Each end of a bait boat's carrying strap is held down on the deck by one of these.

- Seat: a flat plinth about 33 mm along the strap and 35 mm across it. The seat is z = 0, its middle the origin.
- Strap: webbing 25 mm wide and 1.5 mm thick, lying on the seat, with two 3.4 mm holes at 6.5 mm either side of the origin along its length.
- Two M3 pan head screws, heads 5.6 mm across, pass through these holes into a tapped plate under the deck.
- Lifting the full boat pulls the strap with up to 45 N along the seat. The strap must not creep or tear at its holes.
- Outdoors for years: sun, lake water, frost. Fingers and fishing line pass over it.
- Two a boat, 40,000 a year.

Screws alone would load the webbing only at the edges of its two holes, so the clamp has to grip it across its full width. A channel 25.6 mm wide runs underneath, only 1.2 mm deep for a 1.5 mm strap. The webbing is squeezed by 0.3 mm before the clamp's two side lands meet the seat, and those lands stop the screws from crushing it further.

Both screws stand on the strap's middle line, so the clamp must stay stiff from them out to its side lands under lasting load, which suits glass-filled nylon better than ABS. At this volume it is moulded.

It is 31 x 33 mm and 4.4 mm high. A recess 0.8 mm deep sinks the screw heads by a third and leaves 2.4 mm under them. Slots 1.8 mm deep divide the rest of the top into ribs and leave 1.4 mm above the channel, which keeps the sections thin for moulding. The top edge is rounded by 0.8 mm so that line slides over it, and one end has wide 9 mm corners.

The part in CadQuery (millimetres):

```python
"""Strap clamp."""

import cadquery as cq

CLAMP_L, CLAMP_W, CLAMP_H, CLAMP_PITCH = 31, 33, 4.4, 13
STRAP_W = 25
STRAP_T = 1.5

outline = (
    cq.Sketch()
    .rect(CLAMP_L, CLAMP_W)
    .vertices("<X")
    .fillet(1.5)
    .reset()
    .vertices(">X")
    .fillet(9)
    .reset()
)
clamp = cq.Workplane("XY").placeSketch(outline).extrude(CLAMP_H, taper=2)
clamp = clamp.faces(">Z").edges().fillet(0.8)
clamp = clamp.cut(
    cq.Workplane("XY").box(CLAMP_L + 2, STRAP_W + 0.6, STRAP_T - 0.3, centered=(True, True, False))
)  # the strap's channel

top = cq.Workplane("XY", origin=(0, 0, CLAMP_H))
clamp = (
    clamp.cut(top.center(-2, 0).rarray(3.3, 20, 7, 2).rect(1.7, 7.5).extrude(-1.8))
    .cut(top.pushPoints([(-3.3 / 2, 0), (3.3 / 2, 0)]).rect(1.7, 6.5).extrude(-1.8))
    .cut(top.slot2D(CLAMP_PITCH + 8, 8).extrude(-0.8))
    .cut(top.pushPoints([(-CLAMP_PITCH / 2, 0), (CLAMP_PITCH / 2, 0)]).circle(3.4 / 2).extrude(-CLAMP_H))
)

result = clamp
```
